Two 15 × 28 × 7 ball bearings for the bevel gear in a robot's wrist need a carrier that can be loaded on the bench and slid in from the front. Along the gear's axis, from the crossing with the pinion's axis, the bearings lie from 20 to 34 mm, the gear pushes sideways with 90 N at about 10 mm, and an 18 mm collar of its shaft reaches up to the first bearing. The wrist body offers a 35 mm bore from 16 to 46 mm, then a 60 mm bore with four M4 threads on a 44 mm circle in its floor, and from 54 mm on a reducer turns inside its fixed ring, whose eight M3 screw heads reach back to 51 mm on a 54 mm circle, each 22.5° from the nearest M4 thread; 500 a year, in grease.

The gear hangs out ahead of both bearings, so they sit close to it: the housing ends 2 mm from the bore's floor. The inner bearing then carries 90 × 20.5 / 7 = about 260 N, which is little for an aluminium seat. The housing is turned from 6061-T6 bar and drilled.

Its 34 mm shank has a 28 mm bore and a 3 mm wall. The bearings go in from the flange side against a 2 mm lip with a 24 mm bore. That lip touches only the outer ring and clears the shaft's collar by 3 mm. A 28 mm circlip behind the second bearing closes the pair; 2.3 mm of wall remains at its groove.

The flange centres in the body at 59.98 mm, while the shank stays 0.5 mm clear. At 3.5 mm thick, it ends at 49.5 mm. That leaves 1.5 mm to the reducer's screw heads. The housing's own 4 mm heads stop 0.5 mm short of the reducer and pass between its screw heads with 4.5 mm to spare.

The model, in OpenSCAD:

```openscad
// Gear housing. z = 0 is the lip's end, 18 mm from the crossing of the axes; +z runs toward the reducer.

$fn = 180;
eps = 0.01;

SLIP = 0.02;  // the flange's clearance in the body's 60 mm bore, on the diameter
CLEAR_M4 = 4.5;
WAVE_17_D = 60;
GEAR_BEARING = [15, 28, 7];  // bore, outside diameter, width
TWIST_WAVE_X = 54;
GEAR_HOUSING_X = 18;
GEAR_HOUSING_D = 34;
GEAR_BEARING_X = 20;

GEAR_HOUSING_CIRCLE = 44;
GEAR_FLANGE_T = 3.5;
GEAR_FLANGE_X = TWIST_WAVE_X - 8;
NUT_X = GEAR_BEARING_X + 2 * GEAR_BEARING[2];
GEAR_HOUSING_L = GEAR_FLANGE_X + GEAR_FLANGE_T - GEAR_HOUSING_X;
CIRCLIP_GROOVE = 29.4;
CIRCLIP_GROOVE_W = 1.3;
LIP_BORE = 24;
CHAMFER = 0.3;

// The turned section, with its outer corners chamfered, save those beside the circlip groove.
module housing_profile() {
    c = CHAMFER;
    body_r = GEAR_HOUSING_D / 2;
    flange_r = (WAVE_17_D - SLIP) / 2;
    lip_r = LIP_BORE / 2;
    seat_r = GEAR_BEARING[1] / 2;
    groove_r = CIRCLIP_GROOVE / 2;

    top = GEAR_HOUSING_L;
    flange_z = top - GEAR_FLANGE_T;
    seat_z = GEAR_BEARING_X - GEAR_HOUSING_X;
    groove_z = NUT_X - GEAR_HOUSING_X;

    polygon([
        // outside
        [body_r - c, 0], [body_r, c],
        [body_r, flange_z],
        [flange_r - c, flange_z], [flange_r, flange_z + c],
        [flange_r, top - c], [flange_r - c, top],
        // bearing seat and circlip groove
        [seat_r + c, top], [seat_r, top - c],
        [seat_r, groove_z + CIRCLIP_GROOVE_W],
        [groove_r, groove_z + CIRCLIP_GROOVE_W],
        [groove_r, groove_z],
        [seat_r, groove_z],
        [seat_r, seat_z],
        // lip
        [lip_r + c, seat_z], [lip_r, seat_z - c],
        [lip_r, c], [lip_r + c, 0]
    ]);
}

module screws() {
    for (k = [0:3])
        rotate([0, 0, 45 + 90 * k])
            translate([GEAR_HOUSING_CIRCLE / 2, 0, GEAR_HOUSING_L - GEAR_FLANGE_T - eps])
                cylinder(d = CLEAR_M4, h = GEAR_FLANGE_T + 2 * eps);
}

difference() {
    rotate_extrude() housing_profile();
    screws();
}
```
